- Keeps splashes and dust out of an electronics bay where a moving rod passes through its wall. Two seals close one hole.
- Datum: the rod's axis at the wall in mid-travel; y up, mm.
- Rod: M6. It slides about 31 mm each way, rises up to 4 mm and shifts up to 1.5 mm sideways.
- Wall: 1.2 mm aluminium with a 30 mm hole centred at y +3. The rod's 20 mm end fittings go through it first, so the seal must go on afterwards.
- The wall is flat all round the hole. At one of the rover's two such holes, a contactor's 2 mm foot plate is screwed to the same face as the seals. Its near corner, rounded at 3 mm, lies 9.2 mm to the side of the datum and 18 mm above it.
- No standing water reaches this height.
- 80 a year.

A closed ring couldn't pass the rod's end fittings. So each seal covers half the hole, and two meet on a vertical line through the rod. They're glued on after the rod is in place.

The rod needs to slide freely and rise a little. 2 mm EPDM sheet is soft enough to give way, and the slit between the halves lets the rod climb. While it's up, the notch stands open below it by up to 4 mm, so a little splash or dust can pass there. A half-round notch of 3 mm radius fits the rod's own 6 mm.

Each half is 21 mm wide and runs from 21 mm below the rod to 24 above. That leaves at least 6 mm of glued land round the hole, except along the cut described below. The outer corners are rounded at 6 mm so that they don't peel.

The upper outer corner is cut off straight, from the top of the slit edge (0, 24) to the outer edge at (21, 10). With a full corner, the half beside the contactor would overlap its foot plate by about 12 mm in width and 6 in height, and the contactor couldn't sit flat. The cut clears the foot by about 1.3 mm and leaves about 2.5 mm of glued land at the narrowest place. All halves have the same cut.

The shape is flat, so a laser cuts it without a tool, and one half turned over makes the other. The rod's thread will wear the notch in time.

The model, in CadQuery:

```python
"""Link seal."""

import cadquery as cq

LIP_SEAL_T = 2
LINK_HOLE = 30


def make_link_seal():
    """Two of these lips close a link's hole; the rod slides through them and rises in the slit between them."""
    reach = LINK_HOLE / 2 + 6
    return (
        cq.Workplane("XY")
        # the upper outer corner is cut off to clear the contactor's foot plate
        .polyline([(0, -reach), (reach, -reach), (reach, 10), (0, reach + 3)])
        .close()
        .extrude(LIP_SEAL_T / 2, both=True)
        .edges("|Z and >X")
        .fillet(6)
        .cut(cq.Workplane("XY").circle(3).extrude(LIP_SEAL_T, both=True))
    )


result = make_link_seal()
```
